The end of a quadcopter's arm needs a shoe that takes knocks and serves as its landing foot. From the motor axis, u outward along the arm and v anticlockwise from it seen from above, the arm's end has corners at (-15.5, -5), (-8.3, -12.2), (16.5, -13), (20.5, -9.5), (12.8, -2), (12.8, 7.7), (8.3, 12.2), (-8.3, 12.2) and (-15.5, 5), in mm, rounded to 2. It is 6 thick, and the motor sits on top. A 7.5 hole through the arm on the motor axis leads to the M3 button-head screw that holds the rotor, which must stay within reach from below. Four M3 x 11 button-head screws on a 19 circle, at 45° to u, come up through the arm into the motor's 4 thick base. Screw heads under the body hang up to 4.83 below the arm's underside and should clear flat ground. The whole aircraft, 18 N, may land on one corner, on gravel. Make 2,000 a year.

The motor screws already pass through the arm here, so they can hold the shoe too. Under each head I leave a 1.5 mm floor. An 11 mm screw then has 3.5 mm left for the motor's 4 mm base and can't come through into the windings.

The shoe is a tray with a 2 mm floor and 1.9 mm walls, fitted round the arm's outline with 0.3 mm of play. The walls rise 6 mm, flush with the arm's top, and stop 8 mm inboard of the axis, where the arm narrows. The foot is a cone, 15 mm across at the floor and 10 at the ground, 7 mm below the arm, with a 6.5 mm hole up its middle. That keeps the body's screw heads at least 2.17 mm off flat ground. Its ring of 45 mm² carries 18 N at 0.4 MPa, so what wears it is gravel, not load. PA12 is tough enough for that, and powder printing makes the walled tray and foot without a tool.

The model, in FreeCAD:

```python
"""Arm guard A."""

from math import cos, radians, sin, tan

import FreeCAD as App
import Part
from FreeCAD import Vector

PLATE_T = 3
ARM_T = 6
Z_BOTTOM = 4  # height of the frame on its four guards
Z_ARM = Z_BOTTOM + PLATE_T
M3_CLEAR = 3.2
CORNER_R = 2  # all corners of the arm's outline
ARM_W = 10
MOTOR_CIRCLE, SHAFT_HOLE_D = 19, 7.5  # standard 19 x 19 motor face: 19 between opposite holes
ARM_TIP = [(-15.5, -ARM_W / 2), (-8.3, -12.2), (16.5, -13), (20.5, -9.5), (12.8, -2), (12.8, 7.7), (8.3, 12.2), (-8.3, 12.2), (-15.5, ARM_W / 2)]  # with its horn toward -y
GUARD_WALL, GUARD_FLOOR, GUARD_PLAY, GUARD_OPEN, GUARD_CHAMFER = 1.9, 2, 0.3, -8, 1
GUARD_SEAT = (6.3, 1.5)  # spot face of a motor screw, and the floor under it
GUARD_FOOT = (15, 10)  # skid under the guard


def profile(points, radius, amount):
    """A face through counterclockwise (x, y), its corners rounded, then grown by amount."""
    pts = [Vector(x, y, 0) for x, y in points]
    corners = []
    for i, p in enumerate(pts):
        u = (p - pts[i - 1]).normalize()
        v = (pts[(i + 1) % len(pts)] - p).normalize()
        n1, n2 = Vector(u.y, -u.x, 0), Vector(v.y, -v.x, 0)
        q = p + (n1 + n2) * (amount / (1 + n1.dot(n2)))
        # growing widens the outer corners and tightens the inner ones, down to sharp
        r = radius + amount if u.cross(v).z > 0 else max(radius - amount, 0)
        if r:
            half = u.getAngle(v) / 2
            t = r * tan(half)
            middle = q + (v - u).normalize() * (r / cos(half) - r)
            corners.append((q - u * t, middle, q + v * t))
        else:
            corners.append((q,))
    edges = []
    for i, corner in enumerate(corners):
        edges.append(Part.LineSegment(corners[i - 1][-1], corner[0]).toShape())
        if len(corner) == 3:
            edges.append(Part.Arc(*corner).toShape())
    return Part.Face(Part.Wire(edges))


def polar(radius, angle):
    return radius * cos(radians(angle)), radius * sin(radians(angle))


MOTOR_SCREWS = [polar(MOTOR_CIRCLE / 2, angle) for angle in (-45, -135, 45, 135)]


def arm_tip(hand):
    """The outline of the arm's end: hand 1 as listed, -1 mirrored in y."""
    return [(s, hand * v) for s, v in ARM_TIP[::hand]]


hand = 1

outer = profile(arm_tip(hand), CORNER_R, GUARD_WALL + GUARD_PLAY)
inner = profile(arm_tip(hand), CORNER_R, GUARD_PLAY)

floor = outer.extrude(Vector(0, 0, -GUARD_FLOOR))
floor = floor.makeChamfer(GUARD_CHAMFER, [e for e in floor.Edges if abs(e.CenterOfMass.z + GUARD_FLOOR) < 1e-4])

wall = outer.extrude(Vector(0, 0, ARM_T)).cut(inner.extrude(Vector(0, 0, ARM_T)))
wall = wall.cut(Part.makeBox(40, 40, ARM_T + 2, Vector(GUARD_OPEN - 40, -20, -1)))

foot = Part.makeCone(GUARD_FOOT[1] / 2, GUARD_FOOT[0] / 2, Z_ARM - GUARD_FLOOR, Vector(0, 0, -Z_ARM))
guard = floor.fuse([wall, foot]).removeSplitter()

down = Vector(0, 0, -1)
holes = [Part.makeCylinder(SHAFT_HOLE_D / 2 - 0.5, Z_ARM, Vector(0, 0, 0), down)]
for x, y in MOTOR_SCREWS:
    holes.append(Part.makeCylinder(M3_CLEAR / 2 + 0.1, GUARD_FLOOR, Vector(x, y, 0), down))
    holes.append(Part.makeCylinder(GUARD_SEAT[0] / 2, Z_ARM, Vector(x, y, -GUARD_SEAT[1]), down))

result = guard.cut(holes).removeSplitter()
Part.show(result)
```
